At hip height, a figure's 6 mm rod hoop passes its leg posts at a small distance. We need a strut between them on each side. The leg is a 40 mm square steel tube whose outer face lies 260 mm from the figure's axis; the hoop's inner side lies 312 mm out, at the same level. The strut meets the middle of the leg's face at a right angle. Through the hoop it takes up to 200 N along its length when someone leans on the figure's side, and 50 N downward when someone pulls at the skin. Nothing else is near. Two per figure make 24 a year, in a damp space behind the skin.

The gap is 52 mm, and both ends meet plain steel, so a straight piece of round rod welded at each end does the job. It is sawn square from 8 mm S235 rod to 51.9 mm, a slip fit that needs no shaping of the ends.

Bending governs, not the push. The 50 N downward at the full 52 mm gives 2.6 N m: 2,600 / 50.3 mm³ = 52 MPa. The 200 N along the rod adds 4 MPa, and at this length it can't buckle. The 8 mm end also gives a weld seam 25 mm long on the leg's 2 mm wall. It is painted together with the frame.

The model, in build123d:

```python
"""Hip side spoke. It is drawn upright: z = 0 is the leg's outer face, 260 from the figure's axis, and z runs out to the hoop."""

from build123d import *

GLUE = 0.1  # play between the strut's end and the hoop, closed by the weld
BASE_W = 600
RAIL_W = 30
RAIL_GAP = 60
LEG_X = BASE_W / 2 - RAIL_W - RAIL_GAP / 2  # casters, legs and feet stand over the gap between two rails
TUBE = 40
HIP_Z = 460
ROD, SPOKE = 6, 8
HOOPS = [(420, 315, 274), (590, 398, 350), (1005, 370, 322), (1156, 293, 253)]  # height, half width, half depth; 2 to 5 inside the skin
LOW = (Align.CENTER, Align.CENTER, Align.MIN)


def spoke_span(k, side):
    """From the tube that it stands on to hoop k, at the side or in front."""
    z, a, b = HOOPS[k]
    return TUBE / 2 + (LEG_X if side and z < HIP_Z else 0), (a if side else b) - ROD / 2 - GLUE


k = 0
side = True

start, end = spoke_span(k, side)
with BuildPart() as rod:
    Cylinder(SPOKE / 2, end - start, align=LOW)

result = rod.part
```
